Design the flexible length that runs from one end flange of a vacuum hose to a joint near the hose's middle. All positions are from the flange's seal face. The flange, in stainless 304, has a 50.8 mm through hole from 2.5 to 14.5 mm, with a 0.3 mm radius at its front edge; a centring ring fills the space in front down to 2 mm. At 151.6 mm the part meets the next length, whose end is a flat ring of thin 304, 60 to 62 mm across. It must shorten or stretch by 9.8 mm under less than 150 N, bend 22 degrees each way repeatedly and 88 degrees once, and hold 1e-7 mbar against outside air at up to 150 °C. Keep at least 46 mm clear inside and stay under 70 mm outside. We build 3,000 a year.

A thin metal wall with ring folds gives the movement without the gas that rubber would release. I hydroform it from a seam-welded 304 tube, 0.15 mm thick, which matches both neighbours for welding.

The folds are 50 mm inside and 62 mm outside, at a 6.71 mm pitch, with the 21st crest at the joint. I estimate 12 N/mm, so 9.8 mm takes about 120 N; this is to be tested. Outside air puts about 0.1 × 5.87²/(2 × 0.135²) = 95 MPa into the side walls at their thinned 0.135 mm. In the 88 degree bend about 1.4 mm stays open between the inner crests.

At the flange, a plain cuff lies tight in the 50.8 mm hole and its edge rolls over the 0.3 mm radius. The weld there sits 11 mm from the first flexing root, and the edge stays 0.36 mm clear of the ring. At the other end the last crest stops halfway and turns 1 mm inward, giving a flat lip to fuse to the next length. That weld flexes, so it is the likeliest place for a fatigue crack.

The model, in FreeCAD:

```python
"""Short bellows. z = 0 lies 10.79 mm from the flange's seal face, and z runs towards the joint with the next length."""

import FreeCAD as App
import Part
from FreeCAD import Vector
from math import cos, radians, sqrt, tan

LENGTH = 310  # face to face
RECESS_DEPTH = 2.5
SOCKET_D = 50.8
ROLL_RADIUS = 0.3
CREST_D = 62
BORE_D = 50
CRESTS = 42
FIRST_CREST = 17.5  # from the seal face
FLANK_ANGLE = 6.3  # as the dies leave the side walls
CREST_RADIUS = 1.3
ROOT_RADIUS = 0.6  # on each side of the dies' flat root
SHOULDER = 1  # length and radii of the step from the end root up to the cuff
PLY = 0.15  # of the tube before forming
SHORT_FOLDS = 21
SPLICE_LIP = 1  # turned inward on both lengths, as stock for the weld
LIP_RADIUS = 0.2
WALL = PLY * sqrt(BORE_D / CREST_D)  # forming thins the crests by a tenth; the whole wall is taken so
PITCH = (LENGTH - 2 * FIRST_CREST) / (CRESTS - 1)
BLANK_END = FIRST_CREST - PITCH  # from the seal face to z = 0
folds = SHORT_FOLDS

crest, root, cuff = (CREST_D - WALL) / 2, (BORE_D + WALL) / 2, (SOCKET_D - WALL) / 2  # middle of the wall
lean = (crest - root) / 2 * tan(radians(FLANK_ANGLE))
edge, lip = RECESS_DEPTH - BLANK_END - WALL / 2, folds * PITCH - WALL / 2
# Corners of the section: distance from the axis, height, outside radius
corners = [(cuff, edge, ROLL_RADIUS + WALL), (cuff, PITCH / 4, SHOULDER), (root, PITCH / 4 + SHOULDER, SHOULDER)]
for k in range(1, folds + 1):
    rising, falling = (k - 0.25) * PITCH, (k + 0.25) * PITCH  # the side walls of crest k
    corners += [(root, rising - lean, ROOT_RADIUS), (crest, rising + lean, CREST_RADIUS)]
    if k < folds:
        corners += [(crest, falling - lean, CREST_RADIUS), (root, falling + lean, ROOT_RADIUS)]
corners.append((crest, lip, LIP_RADIUS))

points = [Vector(cuff + ROLL_RADIUS + WALL, 0, edge)]
points += [Vector(r, 0, z) for r, z, _ in corners]
points.append(Vector(CREST_D / 2 - SPLICE_LIP, 0, lip))
radii = [outer - WALL / 2 for _, _, outer in corners]


def beside(point, direction, distance):
    """The point moved square to the direction, within the XZ plane."""
    return point + Vector(-direction.z, 0, direction.x).normalize() * distance


def wall_side(distance):
    """Edges of one side of the wall, at a distance from its middle, and their two end points."""
    edges = []
    first = last = beside(points[0], points[1] - points[0], distance)
    for before, corner, after, radius in zip(points, points[1:], points[2:], radii):
        into, out = (corner - before).normalize(), (after - corner).normalize()
        half_turn = into.getAngle(out) / 2
        tangent = radius * tan(half_turn)
        middle = corner + (out - into).normalize() * (radius / cos(half_turn) - radius)
        arc_start = beside(corner - into * tangent, into, distance)
        arc_middle = beside(middle, into + out, distance)
        arc_end = beside(corner + out * tangent, out, distance)
        edges.append(Part.LineSegment(last, arc_start).toShape())
        edges.append(Part.Arc(arc_start, arc_middle, arc_end).toShape())
        last = arc_end
    end = beside(points[-1], points[-1] - points[-2], distance)
    edges.append(Part.LineSegment(last, end).toShape())
    return edges, first, end


left, left_start, left_end = wall_side(WALL / 2)
right, right_start, right_end = wall_side(-WALL / 2)

# Both ends of the wall are round
start_tip = points[0] + (points[0] - points[1]).normalize() * (WALL / 2)
end_tip = points[-1] + (points[-1] - points[-2]).normalize() * (WALL / 2)
start_cap = Part.Arc(right_start, start_tip, left_start).toShape()
end_cap = Part.Arc(left_end, end_tip, right_end).toShape()

section = Part.Face(Part.Wire(left + [end_cap] + right[::-1] + [start_cap]))
length = section.revolve(Vector(0, 0, 0), Vector(0, 0, 1), 360)

result = length
Part.show(result)
```
